The idler wheel of a rubber track turns on a fixed axle, journal 19.99 mm. Two spacers are needed on each axle, and I want one part for both places. Distances are from the wheel's middle.

- **First place:** between the inner rings of two 20 × 42 × 12 bearings, whose facing sides are at -23 and +23. The inner rings are 27 mm across; the wheel's bore around this place is 36.
- **Second place:** from the outer bearing's face at +35 outward to a washer of 26 mm. The journal ends at +80.5, and the washer must not touch it. A hub with a 27.1 mm bore, from +67 to +79, props the axle here.

An M12 nut clamps the whole stack. At the root of the nut's thread the axle narrows to 9.4 mm. Water gets in. With two axles on each robot, that makes 240 a year.

The gap between the bearings is 46 mm. In the second place the same length ends at +81, half a millimetre past the journal, so the nut clamps the stack and not the axle. One length serves both.

The outside is 27 mm. That equals the inner rings, so the spacer presses on their full face without touching the seals, and it fits the hub's 27.1 mm bore. The bore is 20.05, which slides over the journal with 0.06 mm of play.

The ring's section is 257 mm² against 69 in the axle's neck, so the nut would stretch the axle before it crushed the spacer. Stainless 304 doesn't rust where the hub holds water against it. It is turned and bored from bar, with a small chamfer on each edge.

CAD program (CadQuery, mm):

```python
"""Idler spacer. z runs from one end, which stands at -23 or at +35 from the wheel's middle."""

import cadquery as cq

WHEEL_W = 70
BEARING = (20, 42, 12, 27)
SHAFT_D, _, BEARING_W, _ = BEARING
COLLAR_D = 27
LEAD_IN = 0.5
SLIP = 0.05

IDLER_SEAT = WHEEL_W / 2 - BEARING_W
IDLER_SPACER_L = 2 * IDLER_SEAT

spacer = (
    cq.Workplane("XY")
    .circle(COLLAR_D / 2)
    .circle((SHAFT_D + SLIP) / 2)
    .extrude(IDLER_SPACER_L)
    .faces("<Z or >Z")
    .edges()
    .chamfer(LEAD_IN)
)

result = spacer
```
